- A cross bar stops a prosthetic knee just past full bend. This part joins one end of the bar to the aluminium wall beside it.
- Datum: the wall's outer face. The wall is 2.5 mm thick, with an 8 mm reamed hole, chamfered 0.4 outside.
- The bar's end lies 0.05 mm behind the wall, with an 8 mm counterbore 5.8 deep and an M5 thread beyond it.
- An M5 button-head screw, head 9.5 mm, holds the joint together from outside.
- Load: 75 N m at the knee, on a lever of 18 mm and shared by two ends, gives 2.1 kN across the axis, as a blow.
- It goes in from outside, after the bar is in place.
- 10 a year, dry surroundings.

The 2.1 kN should cross from bar to wall in shear, without resting on a screw thread. A turned steel sleeve does that. It is 7.97 mm outside, so it slides into both 8 mm seats with 0.03 mm of play.

With a 5.5 mm bore for the M5 screw, the ring's section is 26 mm², and the shear stress 2,100 / 26 = 81 MPa. That is easy for 42CrMo4. The thin wall is the tighter place: 2,100 / (8 x 2.1) = 125 MPa on the edge of its hole.

The shank is 8 mm long. It passes the wall and enters the bar by 5.45 mm, which leaves 0.35 mm to the counterbore's floor, so the flange always seats first. The flange, 11 mm across and 1 mm thick, stops the sleeve at the wall and carries the screw's head. A 0.3 mm chamfer helps the tip find the bar.

CAD program (OpenSCAD, mm):

```openscad
// Stop sleeve.

$fn = 96;

CLEAR = 5.5;
BAR_SEAT = 8;
CHAMFER = 0.3;

// The radius and z of each corner of the half section, with its chamfer cut.
STOP_SLEEVE = [
    [CLEAR / 2, -8],
    [(BAR_SEAT - 0.03) / 2 - CHAMFER, -8],
    [(BAR_SEAT - 0.03) / 2, -8 + CHAMFER],
    [(BAR_SEAT - 0.03) / 2, 0],
    [11 / 2, 0],
    [11 / 2, 1],
    [CLEAR / 2, 1]
];

rotate_extrude()
    polygon(STOP_SLEEVE);
```
